Background: the rear wall of a gantry's hollow welded leg. Sizes are x from the leg's inner top face, outward, and z from the floor.

- Leg depth is 600 mm above z 1,460 and 840 below z 360, tapering between. This wall forms one end of it.
- Inner wall: x 0 down to z 1,460, then leaning to x 135 at z 305. Outer wall: x 365, its top corner cut 120 x 120 below z 1,880.
- Below, the leg passes a rail cover (x 128 to 248, top z 300) and a rack (to x 271, top z 214). A pinion at x 294, z 178 to 214, should be screened where possible; it also has a guard of its own, which reaches to 2 mm from the rack.
- Service hatch for a motor: 220 x 520 mm, six M6 screws at 198 x 230 pitch, centred at x 247, 825 mm down the slope from z 1,460.
- A 12 mm cable bush at x 150, 160 mm down the slope.
- Bending puts 9 kN along the wall.
- 60 a year.

The leg changes depth twice, so the wall is one 6 mm S235 sheet, laser-cut and bent by about 6° at z 1,460 and z 360. That saves two welds across the leg. It is welded to the inner and outer walls and painted with them.

The lower edge follows what it passes. A notch at x 253, z 305 clears the rail cover by 5 mm, and the edge at z 220 clears the rack by 6 mm. From x 292 outward a toe goes down to z 160 and screens the pinion's outer half.

The hatch opening is 476 x 176 mm with M6 threads in the sheet round it. The weakest section is at its lower screws, where about 62 mm of width is left: 9,000 / (62 × 6) = 24 MPa. The opening needs no frame. A hand reaches in past its edges to the motor, and square laser-cut edges could cut it: they are broken by 0.3 mm on both sides, like the outline's, before the wall is painted.

CAD program (FreeCAD, mm):

```python
"""Left rear wall."""

import math
import FreeCAD as App
import Part
from FreeCAD import Vector

MINUS_Y = App.Rotation(Vector(1, 0, 0), 90)
EDGE_BREAK = 0.3  # on the cut edges of the outline and of the hatch opening


def grid(xs, ys):
    return [Vector(x, y, 0) for x in xs for y in ys]


def spaced(count, pitch):
    return [(k - (count - 1) / 2) * pitch for k in range(count)]


DEPTH = 600
LEG_W, LEG_TOP, LEG_CHAMFER, LEG_T, LEG_R = 365, 1880, 120, 6, 9
KNEE_Z, ANKLE_Z, FOOT_DEPTH, LEG_TAPER = 1460, 360, 840, 135
NOTCH_X, NOTCH_Z, SKIRT_Z, TOE_X, TOE_Z = 253, 305, 220, 292, 160
INNER_SECTION = [(0, LEG_TOP), (0, KNEE_Z), (LEG_TAPER, NOTCH_Z)]
OUTER_SECTION = [(LEG_W, LEG_TOP - LEG_CHAMFER), (LEG_W - LEG_CHAMFER, LEG_TOP)]
END_SECTION = [(FOOT_DEPTH / 2, TOE_Z), (FOOT_DEPTH / 2, ANKLE_Z), (DEPTH / 2, KNEE_Z), (DEPTH / 2, LEG_TOP)]
FLARE = math.degrees(math.atan2((FOOT_DEPTH - DEPTH) / 2, KNEE_Z - ANKLE_Z))
MINUS_WALL = App.Placement(Vector(0, -DEPTH / 2, KNEE_Z), App.Rotation(Vector(1, 0, 0), -FLARE) * MINUS_Y)
HATCH_W = 520
HATCH_H = 220
HATCH_LAP = 22
HATCH_SCREWS = grid(spaced(2, HATCH_H - HATCH_LAP), spaced(3, 230))
DRIVE_HATCH_X, DRIVE_HATCH_DOWN = 247, 825  # the hatch's centre: x, and the way down the slope
LEFT_HATCH = MINUS_WALL * App.Placement(Vector(DRIVE_HATCH_X, -DRIVE_HATCH_DOWN, 0), App.Rotation())
BUSH_D = 12
LIGHT_BUSH = MINUS_WALL * App.Placement(Vector(150, -160, 0), App.Rotation())


def hole(d, depth):
    """A cutter through a sheet whose outer side is at z = 0. It stands out 1 mm on both sides."""
    return Part.makeCylinder(d / 2, depth + 2, Vector(0, 0, -depth - 1))


def cut_edges(plate, thickness):
    """The square edges that the cut leaves round a plate's outline, on both its sides."""
    edges = []
    for edge in plate.Edges:
        start, end = edge.Vertexes[0].Point, edge.Vertexes[-1].Point
        at_bend = min(abs(start.z - ANKLE_Z), abs(start.z - KNEE_Z)) < 3
        bend_line = at_bend and abs(end.z - start.z) < 0.001
        if not bend_line and abs(edge.Length - thickness) > 0.1:
            edges.append(edge)
    return edges


def folded(points, thickness, radius):
    """The section of a bent sheet, in the YZ plane. It lies to the left of the points, and radius is the bends' inner radius."""
    corners = [Vector(0, y, z) for y, z in points]
    ways = [(b - a).normalize() for a, b in zip(corners, corners[1:])]
    left = [Vector(0, -w.z, w.y) for w in ways]
    ends = [corners[0], corners[0] + left[0] * thickness]
    first = Part.LineSegment(ends[1], ends[0]).toShape()
    sides = [], []
    for corner, a, b, normal in zip(corners[1:], ways, ways[1:], left):
        turn = math.copysign(math.degrees(a.getAngle(b)), a.cross(b).x)
        reach = radius + thickness if turn > 0 else -radius
        begin = corner - a * abs(reach * math.tan(math.radians(turn / 2)))
        centre = begin + normal * reach
        for k, start in enumerate((begin, begin + normal * thickness)):
            arc = [centre + App.Rotation(Vector(1, 0, 0), turn * part).multVec(start - centre) for part in (0, 0.5, 1)]
            sides[k].append(Part.LineSegment(ends[k], start).toShape())
            sides[k].append(Part.Arc(*arc).toShape())
            ends[k] = arc[2]
    last = [ends[0], corners[-1], corners[-1] + left[-1] * thickness, ends[1]]
    closing = [Part.LineSegment(p, q).toShape() for p, q in zip(last, last[1:])]
    return Part.Face(Part.Wire([first, *sides[0], *closing, *reversed(sides[1])]))


def hatch_opening():
    w, h = HATCH_H - 2 * HATCH_LAP, HATCH_W - 2 * HATCH_LAP
    opening = Part.makeBox(w, h, LEG_T + 2, Vector(-w / 2, -h / 2, -LEG_T - 1))
    upright = [e for e in opening.Edges if abs(e.Vertexes[0].Z - e.Vertexes[-1].Z) > 1]
    opening = opening.makeFillet(20, upright)
    return [opening] + [hole(6, LEG_T).translated(p) for p in HATCH_SCREWS]


def corner_edges(solid, corners):
    """The edges along Y at the outline's corners (x, z)."""
    return [
        e for e in solid.Edges
        if abs(e.Vertexes[0].Y - e.Vertexes[-1].Y) > 1
        and any(math.hypot(e.CenterOfMass.x - x, e.CenterOfMass.z - z) < 0.01 for x, z in corners)
    ]


def leg_end_wall():
    """On a leg's +Y side. Its notch clears the rail cover, and its toe hides the pinion's outer half."""
    sheet = folded(END_SECTION, LEG_T, LEG_R).translated(Vector(-10, 0, 0)).extrude(Vector(LEG_W + 20, 0, 0))
    points = [*INNER_SECTION, (NOTCH_X, NOTCH_Z), (NOTCH_X, SKIRT_Z), (TOE_X, SKIRT_Z), (TOE_X, TOE_Z), (LEG_W, TOE_Z), *OUTER_SECTION]
    wire = Part.makePolygon([Vector(x, 0, z) for x, z in points + points[:1]])
    outline = Part.Face(wire).extrude(Vector(0, FOOT_DEPTH, 0))
    outline = outline.makeFillet(SKIRT_Z - TOE_Z, corner_edges(outline, [(LEG_W, TOE_Z)]))
    outline = outline.makeFillet(LEG_R + LEG_T, corner_edges(outline, [INNER_SECTION[1], *OUTER_SECTION]))
    plate = sheet.common(outline).removeSplitter().Solids[0]
    return plate.makeChamfer(EDGE_BREAK, cut_edges(plate, LEG_T))


part = leg_end_wall().mirror(Vector(0, 0, 0), Vector(0, 1, 0))
cutters = [hole(BUSH_D, LEG_T).transformed(LIGHT_BUSH.toMatrix())]  # for the cable bush
cutters += [cutter.transformed(LEFT_HATCH.toMatrix()) for cutter in hatch_opening()]
part = part.cut(cutters).removeSplitter().Solids[0]
# A hand reaches in past the opening's edges. The screws' round edges and the short ones through the sheet are left out
near_hatch = [e for e in part.Edges if (e.CenterOfMass - LEFT_HATCH.Base).Length < HATCH_W / 2]
part = part.makeChamfer(EDGE_BREAK, [e for e in near_hatch if not e.isClosed() and e.Length > LEG_T + 1])

result = part
Part.show(result)
```
